A vacuum oven is controlled by the temperature of its bottom shelf, read by a rod sensor fixed in the chamber's rear wall. This part keeps the sensor's tip on the shelf. Datum: the shelf's underside, at the sensor's tip.

- Sensor: 6 mm in diameter, its tip 282 mm in front of the rear wall, axis 3 mm below the shelf.
- Shelf: 2 mm aluminium with two 3.1 mm holes, 40 mm in front of the tip and 10 mm either side of its axis.
- The shelf is pushed in from the front, unseen, and the sensor must find its place. It may hang a few millimetres low.
- The chamber floor, 26 mm below the shelf, is heated and must not falsify the reading.
- 220 °C, below 1 mbar, no grease or plating.
- 400 pieces a year.

Spring steel 301, 0.5 mm thick, flexes as the sensor enters and needs no coating in vacuum. The strip is laser cut and bent.

Its bed lies 4.5 mm under the shelf, 1.5 mm less than the sensor's diameter, so the sensor bends it down and is pressed against the shelf. A bed 6 mm under the shelf gives no preload at nominal size, and a sensor that hangs low bends it down. Taken as a steel tube with a 0.5 mm wall, the sensor needs 0.84 N for each millimetre of lift; the bed, reckoned from its screws, yields 1 mm at about 3.4 N. At 6 mm, a sensor 3 mm low therefore stays 3 × 0.84 / (0.84 + 3.4) = 0.6 mm off the shelf. At 4.5 mm, the bed presses with 1.5 × 3.4 = 5.1 N, against the 2.5 N that this sensor needs. The contact must be checked on the first pieces.

Nobody sees the sensor go in. The bed's rear end therefore turns down by 30 degrees over 20 mm, which catches a sensor hanging up to about 8 mm low. With the sensor in place and the bed bent down, the flare still clears the chamber floor by more than 7 mm.

The strip is 40 mm wide for a 6 mm sensor, because it also screens the tip from the floor's radiation. In front, a sloping step brings it up to the shelf, where two 3.1 mm holes match the shelf's. The two bends of an upright step would take up all its 4.5 mm and leave no flat between them. The step stands 25 mm ahead of the tip, so the sensor doesn't strike it.

The model, in OpenSCAD, shows the clip free, before the sensor bends it:

```openscad
// Probe clip.

$fn = 96;

PROBE_D = 6;
PRELOAD = 1.5;  // the sensor bends the free bed down by this much
CLIP_T = 0.5;
CLIP_HOLES = [[-10, -40], [10, -40]];
CLIP_FLARE = [20, 30];  // length, angle

knee = [20, PRELOAD - PROBE_D];
tip = knee + CLIP_FLARE[0] * [cos(CLIP_FLARE[1]), -sin(CLIP_FLARE[1])];

function heading(a, b) = atan2(b.y - a.y, b.x - a.x);
function left(angle) = [-sin(angle), cos(angle)];

// Stations [point, heading] around one bend; r is the radius inside the bend.
function bend(a, p, b, t, r) =
    let (
        start = heading(a, p),
        turn = atan2(cross(p - a, b - p), (p - a) * (b - p)),
        near_r = turn > 0 ? r + t : -r,
        centre = p + near_r * (left(start) + left(start + turn)) / (1 + cos(turn)),
        steps = ceil($fn * abs(turn) / 360)
    )
    [for (i = [0 : steps])
        let (angle = start + turn * i / steps)
        [centre - near_r * left(angle), angle]];

// Sheet bent along the x axis: the [y, z] points trace one face, and the metal lies to their left.
module folded(points, t, start, end, r) {
    last = len(points) - 1;
    stations = [
        [points[0], heading(points[0], points[1])],
        for (i = [1 : last - 1])
            each bend(points[i - 1], points[i], points[i + 1], t, r),
        [points[last], heading(points[last - 1], points[last])]
    ];
    near = [for (s = stations) s[0]];
    far = [for (i = [len(stations) - 1 : -1 : 0])
        stations[i][0] + t * left(stations[i][1])];

    translate([start, 0, 0])
        rotate([90, 0, 90])
            linear_extrude(end - start)
                polygon(concat(near, far));
}

module pierce(d, points) {
    for (p = points)
        translate([p.x, p.y, 0])
            cylinder(d = d, h = 7, center = true);
}

difference() {
    folded([tip, knee, [-25, knee.y], [-28, 0], [-48, 0]], CLIP_T, -20, 20, 4 * CLIP_T);
    pierce(3.1, CLIP_HOLES);
}
```
